We need 6.6 million of these sheets a year: 66 make the 33 mm iron stack of a small servo motor.

The rotor inside is 20.2 mm across, has ten poles and turns at up to 5,000 r/min; keep 0.3 mm of air round it. The stack is shrunk into an aluminium housing bored 36 H7, heated to 150 °C at most, and must still be tight at 125 °C. A groove in that bore, 2.4 mm wide and reaching 19 mm from the axis, lies at 210 degrees and sets the angle.

Twelve coils, one every 30 degrees starting on +x, are wound in place by a 0.9 mm needle that enters from the bore. Each has 70 turns of wire 0.27 mm over its enamel. Plastic end pieces locate by three 0.8 mm pegs, 16.8 mm from the axis at 0, 120 and 240 degrees.

The field alternates at 5,000 / 60 x 5 = 417 Hz, so the iron must be thin to limit eddy currents. At 66 to the stack, each sheet is 0.5 mm. I use M400-50A, stamped in a progressive die, the only sensible way to millions. The strip is coated with self-bonding varnish: baked in the stack, it insulates each sheet from the next and holds them together for winding.

The bore is 20.8 mm. Teeth are 2.6 mm wide. A tooth's flux splits both ways in the yoke, which therefore needs at least 1.3 mm; it has 1.5 mm outside the slots. The 1.3 mm slot openings let the needle through with 0.2 mm on each side.

The outside is 36.07 mm. At 150 °C the housing grows by about 0.11 mm, enough to drop the stack in. At 125 °C the difference in expansion takes about 0.04 mm and the widest H7 bore 0.025, so a sheet of full size just stays tight. That leaves less than 0.005 mm, so no sheet may be under 36.07 mm: the die must hold the outside to +0.02/0. The largest, 36.09 mm, still drops in at 150 °C with about 0.02 mm to spare.

A tab 2 mm wide and 0.8 mm high enters the groove with 0.2 mm of play. Three 1 mm holes take the pegs.

CAD program (FreeCAD, mm):

```python
"""Stator lamination."""

import math
import FreeCAD as App
import Part
from FreeCAD import Vector

STATOR_D = 36
SLOTS = 12
LAMINATION_T = 0.5
STATOR_BORE = 20.8
SHRINK_FIT = 0.07  # put in at 150 C; in the widest H7 bore it is still tight at 125 C
TAB_ANGLE = 210
TAB_W = 2
TAB_H = 0.8
TOOTH_W, SLOT_OPENING, SLOT_BOTTOM_R, SLOT_CORNER_R = 2.6, 1.3, 16.5, 0.4
TIP_R, SHOE_R = 11.1, 11.45
STACK_HOLES, STACK_HOLE_R, STACK_HOLE_D = 3, 16.8, 1  # one in each phase
SLOT_PITCH = 360 / SLOTS

ORIGIN = Vector(0, 0, 0)
Z = Vector(0, 0, 1)


def stator_tab():
    """The laminations' tab."""
    end = STATOR_D / 2 + TAB_H
    tab = Part.makeBox(4 * TAB_H, TAB_W, LAMINATION_T, Vector(end - 4 * TAB_H, -TAB_W / 2, 0))
    corners = [e for e in tab.Edges
               if e.CenterOfMass.x > end - 0.01 and abs(e.CenterOfMass.y) > TAB_W / 2 - 0.01]
    return tab.makeFillet(0.3, corners).rotated(ORIGIN, Z, TAB_ANGLE)


def stator_slot():
    """One slot about +x, with its opening."""
    # the flank and its rounded corner, drawn beside a tooth on +x
    corner_y = -TOOTH_W / 2 - SLOT_CORNER_R
    corner_r = SLOT_BOTTOM_R - SLOT_CORNER_R
    corner = Vector(math.sqrt(corner_r**2 - corner_y**2), corner_y, 0)
    outward = corner / corner_r
    middle = outward + Vector(0, 1, 0)
    middle.normalize()
    flank = [
        Vector(SHOE_R, -TOOTH_W / 2, 0),
        corner + Vector(0, SLOT_CORNER_R, 0),
        corner + middle * SLOT_CORNER_R,
        corner + outward * SLOT_CORNER_R,
    ]
    turn = App.Rotation(Z, SLOT_PITCH / 2)
    side = [
        Vector(TIP_R - 1, SLOT_OPENING / 2, 0),
        Vector(TIP_R, SLOT_OPENING / 2, 0),
        *[turn.multVec(p) for p in flank],
    ]
    other = [Vector(p.x, -p.y, 0) for p in side]

    # out along one side, across the bottom and back along the other side
    edges = [
        *Part.makePolygon(other[:4]).Edges,
        Part.Arc(*other[3:]).toShape(),
        Part.Arc(other[-1], Vector(SLOT_BOTTOM_R, 0, 0), side[-1]).toShape(),
        Part.Arc(*side[:2:-1]).toShape(),
        *Part.makePolygon([*side[3::-1], other[0]]).Edges,
    ]
    return Part.Face(Part.Wire(edges)).extrude(Vector(0, 0, LAMINATION_T))


# the cylinders' seams lie in the tab and in a slot opening
lamination = Part.makeCylinder((STATOR_D + SHRINK_FIT) / 2, LAMINATION_T).rotated(ORIGIN, Z, TAB_ANGLE)
lamination = lamination.fuse(stator_tab()).removeSplitter()

bore = Part.makeCylinder(STATOR_BORE / 2, LAMINATION_T).rotated(ORIGIN, Z, SLOT_PITCH / 2)

# a tooth lies on +x
slot = stator_slot()
slots = [slot.rotated(ORIGIN, Z, (i + 0.5) * SLOT_PITCH) for i in range(SLOTS)]

hole = Part.makeCylinder(STACK_HOLE_D / 2, LAMINATION_T, Vector(STACK_HOLE_R, 0, 0))
holes = [hole.rotated(ORIGIN, Z, i * 360 / STACK_HOLES) for i in range(STACK_HOLES)]

lamination = lamination.cut([bore, *slots, *holes]).removeSplitter()

result = lamination
Part.show(result)
```
